Hands reach under a spin coater's drive plate to empty a trap and change a waste pail, so the belt there, running at 13 m/s, must be covered. From the spindle's axis, x toward the motor, y to the back and depths below the plate, all in mm, the cover must enclose pulleys at x = 0 and 196.5, a slotted disc 56 wide under the first, a motor carrier reaching x = 248.5 and y = ±59, and a seal carrier whose screw heads reach 58 deep and whose 30 mm boss goes on down to 67 on the axis; a sensor's lead leaves at the back, and M4 threads wait at (0, ±74) and (200, ±74). A fan 120 wide and 62 deep stands at the end, at x = -35; its frame is round between square flanges, so that its corners are open from 29 to 57 deep but for 8 mm spacers; a drain pipe stands at y = -65 and the trap at y = 67; 40 a year.

The guard carries nothing but itself, so thin sheet will do. It is one blank of 1.5 mm 5052, laser cut and folded into a trough; this alloy bends without cracking and needs no coating.

The trough is 124 mm wide outside. That leaves 1.5 mm on each side of the motor carrier and 3 mm to the drain pipe. At 61 mm deep, its floor passes 1.5 mm under the seal carrier's screw heads, and a 32 mm hole lets the boss through with 1 mm all round.

One end is folded up beyond the motor. The other is folded up too, because the fan beside it doesn't close it: at the fan's corners, gaps 28 mm high and up to 10 mm wide would let a slim finger in, 40 mm from the spinning disc. The outer face of this fold lies at x = -33; that leaves 2 mm to the fan and 3.5 mm to the disc.

At x = 0 and 200 the side walls rise to the plate and turn out into ears 40 mm wide for the four screws. Elsewhere they end 5 mm below it, a gap too narrow for a finger. A 10 mm hole in the back wall takes the sensor's lead.

CAD program (CadQuery, mm):

```python
"""Belt guard. It hangs under z = 0; both ends are folded up, as the fan doesn't close the one beside it."""

import cadquery as cq

THIN = 1.5
BEND = 2 * THIN  # outside radius of a bend; the inside radius is THIN
CLEAR = {3: 3.4, 4: 4.5, 5: 5.5, 6: 6.6}
BELT_GUARD_X, BELT_GUARD_Y, BELT_GUARD_H, BELT_GUARD_SCREWS = (-33, 252), 62, 61, [(x, y) for x in (0, 200) for y in (-74, 74)]
LEAD_HOLE, LEAD_HOLE_AT = 10, (30, BELT_GUARD_Y, -36)  # for the light barrier's lead

(x0, x1), y, z = BELT_GUARD_X, BELT_GUARD_Y, -BELT_GUARD_H

# Floor and side walls
guard = (
    cq.Workplane("YZ", origin=(x0 + 5, 0, 0))
    .moveTo(-y, -5)
    .lineTo(-y, z + BEND)
    .tangentArcPoint((BEND, -BEND))
    .lineTo(y - BEND, z)
    .tangentArcPoint((BEND, BEND))
    .lineTo(y, -5)
    .lineTo(y - THIN, -5)
    .lineTo(y - THIN, z + BEND)
    .tangentArcPoint((-THIN, -THIN))
    .lineTo(-y + BEND, z + THIN)
    .tangentArcPoint((-THIN, THIN))
    .lineTo(-y + THIN, -5)
    .close()
    .extrude(x1 - x0 - 10)
)

# Floor and end walls
end_walls = (
    cq.Workplane("XZ", origin=(0, y - 5, 0))
    .moveTo(x0, -5)
    .lineTo(x0, z + BEND)
    .tangentArcPoint((BEND, -BEND))
    .lineTo(x1 - BEND, z)
    .tangentArcPoint((BEND, BEND))
    .lineTo(x1, -5)
    .lineTo(x1 - THIN, -5)
    .lineTo(x1 - THIN, z + BEND)
    .tangentArcPoint((-THIN, -THIN))
    .lineTo(x0 + BEND, z + THIN)
    .tangentArcPoint((-THIN, THIN))
    .lineTo(x0 + THIN, -5)
    .close()
    .extrude(2 * (y - 5))
)
guard = guard.union(end_walls)

# Screw flanges, bent outwards from the top of the side walls
for x, screw_y in BELT_GUARD_SCREWS:
    side = 1 if screw_y > 0 else -1
    flange = (
        cq.Workplane("YZ", origin=(x - 20, 0, 0))
        .moveTo(side * y, -5)
        .lineTo(side * y, -BEND)
        .tangentArcPoint((side * THIN, THIN))
        .lineTo(side * (y + 20), -THIN)
        .lineTo(side * (y + 20), 0)
        .lineTo(side * (y + THIN), 0)
        .tangentArcPoint((-side * BEND, -BEND))
        .lineTo(side * (y - THIN), -5)
        .close()
        .extrude(40)
    )
    guard = guard.union(flange)

screw_holes = cq.Workplane("XY").pushPoints(BELT_GUARD_SCREWS).circle(CLEAR[4] / 2).extrude(-THIN)
floor_hole = cq.Workplane("XY", origin=(0, 0, z)).circle(32 / 2).extrude(THIN)
lead_hole = cq.Workplane("XZ", origin=LEAD_HOLE_AT).circle(LEAD_HOLE / 2).extrude(THIN)

result = guard.cut(screw_holes).cut(floor_hole).cut(lead_hole)
```
